Table tennis balls of 40 mm are thrown by pinching them between a spinning wheel and a sprung block, and this part is the wheel's gripping surface. The wheel's axle lies 43.5 mm above the balls' centre line. The block's face lies 19 mm below it and can give way by 4 mm. The rim that carries the part is 10 mm wide, grows from 41.8 to 42 mm in diameter, and ends at a lip 1.2 mm high. It turns at 14,000 rpm and throws some 7 million balls in a launcher's life. Worn ones are replaced; new launchers alone need 4,000 a year.

A plain moulded rubber ring gives the grip, and its outside diameter sets the pinch. At 50 mm the gap to the block is 43.5 - 25 + 19 = 37.5 mm, so a 40 mm ball pushes the block back by up to 2.5 of its 4 mm and keeps some travel in hand. A diameter of 54 would need 4.5 mm, more than the block has.

The ring is 10 mm wide, like the rim, and about 4 mm thick, so it stands well above the lip. Its bore of 41.8 mm tightens on the growing rim.

A tight fit alone isn't enough. At 14,000 rpm a free ring would carry 1,200 x 34² = 1.4 MPa of hoop stress, and soft rubber would stretch off the rim. It is therefore glued, and changed together with its wheel; the bond then carries only about 0.24 MPa. Chamfers of 0.8 mm take the sharp edges off the running face.

The part in build123d (millimetres):

```python
"""Tyre."""

import functools
from build123d import *

WHEEL_R = 25
RIM_R = 21
WHEEL_W = 10
once = functools.cache


def turned(profile, axis=Axis.Z, mode=Mode.ADD):
    """Revolves a profile of (radius, place along the axis)."""
    corners = [(0, t, r) if axis == Axis.Y else (0, r, t) for r, t in profile]
    revolve(Face(Wire.make_polygon(corners)), axis, mode=mode)


@once
def make_tyre():
    w = WHEEL_W / 2
    with BuildPart() as p:
        turned([(RIM_R - 0.1, -w), (WHEEL_R - 0.8, -w), (WHEEL_R, 0.8 - w), (WHEEL_R, w - 0.8), (WHEEL_R - 0.8, w), (RIM_R - 0.1, w)])
    return p.part


result = make_tyre()
```
